A camera head in a small drone is turned by this gear, which sits on the end of its left trunnion.

Yearly need: 200,000. Sizes in mm.
- Spindle: 3.2 across with one flat 1.05 from the centre. The flat faces the servo when the head is level.
- Driving gear: a sector with 13 of a full wheel's 38 teeth, module 0.5, 20° pressure angle, 1.6 wide, axis 14.25 away, with a timing hole on the line of centres.
- Travel 92° each way; torque up to 10 mN m.
- It goes on last, slid along its axis into the driving gear's teeth.
- No lubricant. Play at the camera below 1°.

Because it is fitted last, the gear must find its own place. It has one flat in the bore, so only one seating is possible, and a 1.0 timing hole on the same side, which faces the other gear's hole when the head is level. The flat also leaves 1.1 of material between bore and hole.

The 14.25 between centres leaves 19 teeth beside the 38 of the driver's full wheel. They run all round, as the gear turns 184°. The teeth are bevelled by 0.3 at their tips on the face that enters the mesh.

I mould it in acetal, which runs dry. The bore is 3.14, a press fit of 0.06 on the spindle. The pair's backlash of 0.06 at a radius of 4.75 is 0.7° at the camera, inside the limit. Tooth force is 10/4.75 = 2.1 N.

CAD program (CadQuery, mm):

```python
"""Tilt pinion. Teeth and flat are symmetric about the line of centres. The teeth are bevelled on the side that enters the mesh."""

import math
import cadquery as cq

SPINDLE_D = 3.2
SPINDLE_FLAT = 1.05
MODULE = 0.5
PINION_TEETH = 19
BACKLASH = 0.06
GEAR_T = 1.6
MARK_D = 1


def polar(r, degrees):
    return r * math.cos(math.radians(degrees)), r * math.sin(math.radians(degrees))


def spindle_section(less=0):
    """Round, with one flat on the side of -x."""
    r, flat = (SPINDLE_D - less) / 2, less / 2 - SPINDLE_FLAT
    y = math.sqrt(r**2 - flat**2)
    return cq.Workplane("XY").moveTo(flat, -y).threePointArc((r, 0), (flat, y)).close()


def gear_section(teeth):
    """Involute teeth of 20 degrees, the first centred on +x, from gap to gap."""
    pitch = MODULE * teeth / 2
    base, root, tip = pitch * math.cos(math.radians(20)), pitch - 1.25 * MODULE, pitch + MODULE
    middle = (base + tip) / 2

    def involute(r):
        a = math.acos(min(base / r, 1))
        return math.degrees(math.tan(a) - a)

    def half(r):
        return math.degrees((math.pi * MODULE / 4 - BACKLASH / 4) / pitch) + involute(pitch) - involute(r)

    section = cq.Workplane("XY").moveTo(*polar(root, -180 / teeth))
    for k in range(teeth):
        mid = k * 360 / teeth

        def at(r, side):
            return polar(r, mid + side * half(r))

        section = (
            section.lineTo(*at(root, -1))
            .lineTo(*at(base, -1))
            .threePointArc(at(middle, -1), at(tip, -1))
            .lineTo(*at(tip, 1))
            .threePointArc(at(middle, 1), at(base, 1))
            .lineTo(*at(root, 1))
            .lineTo(*polar(root, mid + 180 / teeth))
        )
    return section.close()


pitch = MODULE * PINION_TEETH / 2
bevel = (
    cq.Workplane("XZ")
    .polyline([(pitch - 0.3, -0.1), (pitch + 0.7, -0.1), (pitch + 0.7, 0.4)])
    .close()
    .revolve(360, (0, 0), (0, 1))
)
pinion = (
    gear_section(PINION_TEETH)
    .extrude(GEAR_T)
    .cut(spindle_section(0.06).extrude(GEAR_T))
    .cut(cq.Workplane("XY").center(-pitch + 2.1, 0).circle(MARK_D / 2).extrude(GEAR_T))
    .cut(bevel)
)

result = pinion
```
